The left side of a free-standing kitchen hood rests on this wall, which also closes the side of the cooking bay; its share of the weight is at most 2 kN. Measure back, up and outward from the lower front corner of its bay face. Strips 1.2 mm thick close it at heights 0 and 1568, and a flat 1.2 mm cover lies with its outer face 48 out, held by 4.2 mm tapping screws 10 and 1080 back, eight in each row from 51 to 1517 up. A rear panel's flange bolts to it with M6, 1059 back and 120, 563, 1005 and 1448 up. A fume deflector on the bay face takes 4.2 mm tapping screws from inside the wall, 40, 360, 680 and 1000 back, at 1497 and 1532 up. An upright hat-section stiffener of 1.2 mm sheet is welded inside the bay face, 465 to 575 back and 84 to 1484 up. It is washed daily with alkaline cleaner, and 300 are needed a year.

The wall has to be smooth towards the bay, open outward for the bolts, and proof against cleaner. One sheet of 1.2 mm 304 stainless does this as a shallow pan, laser cut and folded on the brake.

The face is 1090 mm deep. Its front and rear flanges reach 46.8 mm outward, so the cover finishes at 48 mm. Each flange ends in a 20 mm return, with the cover screws' 3.2 mm pilot holes along its middle. Between the returns the pan stays open, so a hand reaches every bolt and deflector screw.

The section is about 1224 × 1.2 = 1470 mm², so 2 kN gives only 1.4 MPa. Buckling comes sooner than yield: a bare face 1090 mm wide would bow at about 0.85 MPa. The welded stiffener leaves flats of at most 515 mm, and with E = 193 GPa these hold to 4 × π² × 193 000 / (12 × 0.91) × (1.2 / 515)² = 3.8 MPa. With the stiffener in place, the load does not set the thickness.

The pan is 1565.6 mm high, which leaves 1.2 mm at each end for the closing strips. Holes are 7 mm for the M6 bolts and 5.5 mm for the deflector's screws, which pass freely here and bite in the deflector.

CAD program (FreeCAD, mm):

```python
"""Left wall.

x runs from the hood's middle (the left is negative), y back from its front, z up from the floor.
The brief's datum is at (-679, 180, 178), level with the underside of the lower closing strip.
"""

import FreeCAD as App
import Part
from FreeCAD import Vector

T = 1.2
R = 1.5  # inside radius on the brake
LIP = 20  # return flanges; the cover screws stand in their middle
PILOT = 3.2
CLEAR = 5.5
BOLT_HOLE = 7
OUT = 727  # outer face of the cover, from the hood's middle
REAR, DEPTH = 1219, 1270  # inner and outer rear faces
LEG_H, SEAT = 178, 1746  # foot of the walls, top of the walls
WALL_Y, WALL = 180, 48  # front of the side walls, their thickness
WALL_X = OUT - WALL
DEFLECTOR_Y = (WALL_Y + T + REAR) / 2
DEFLECTOR_HOLES = [(y, z) for y in (-480, -160, 160, 480) for z in (-35, -70)]
PANEL_Y = REAR + LIP  # bolt line of a rear panel
GAP = 1


def row(first, last, count):
    return [first + (last - first) * k / (count - 1) for k in range(count)]


def rounded_box(length, width, height, radius, corner):
    box = Part.makeBox(length, width, height, corner)
    upright = [e for e in box.Edges if abs(e.tangentAt(e.FirstParameter).z) > 0.9]
    return box.makeFillet(radius, upright)


def drills(points, diameter, start_x):
    return [Part.makeCylinder(diameter / 2, 7, Vector(start_x, y, z), Vector(1, 0, 0))
            for y, z in points]


m = LIP / 2
SCREWS = {"wall": [(y, z) for y in (WALL_Y + m, DEPTH - m) for z in row(LEG_H + 51, SEAT - 51, 8)],
          "deflector": [(DEFLECTOR_Y + y, SEAT - GAP + z) for y, z in DEFLECTOR_HOLES]}
BOLTS = [(PANEL_Y, z) for z in row(LEG_H + 120, SEAT - 120, 4)]

x = OUT - T
height = SEAT - LEG_H - 2 * T

# folded sheet, open at both ends and between the return flanges
outer = rounded_box(x - WALL_X, DEPTH - WALL_Y, height, R + T,
                    Vector(-x, WALL_Y, LEG_H + T))
inner = rounded_box(x - WALL_X - 2 * T, DEPTH - WALL_Y - 2 * T, height, R,
                    Vector(-x + T, WALL_Y + T, LEG_H + T))
opening = Part.makeBox(10, DEPTH - WALL_Y - 2 * LIP, SEAT - LEG_H,
                       Vector(-OUT - 5, WALL_Y + LIP, LEG_H))
wall = outer.cut(inner).cut(opening)

# cover screws in the return flanges
holes = drills(SCREWS["wall"], PILOT, -OUT)

# deflector screws and panel bolts in the web
holes += drills(SCREWS["deflector"], CLEAR, -WALL_X - T)
holes += drills(BOLTS, BOLT_HOLE, -WALL_X - T)

wall = wall.cut(Part.makeCompound(holes)).removeSplitter()

result = wall
Part.show(result)
```
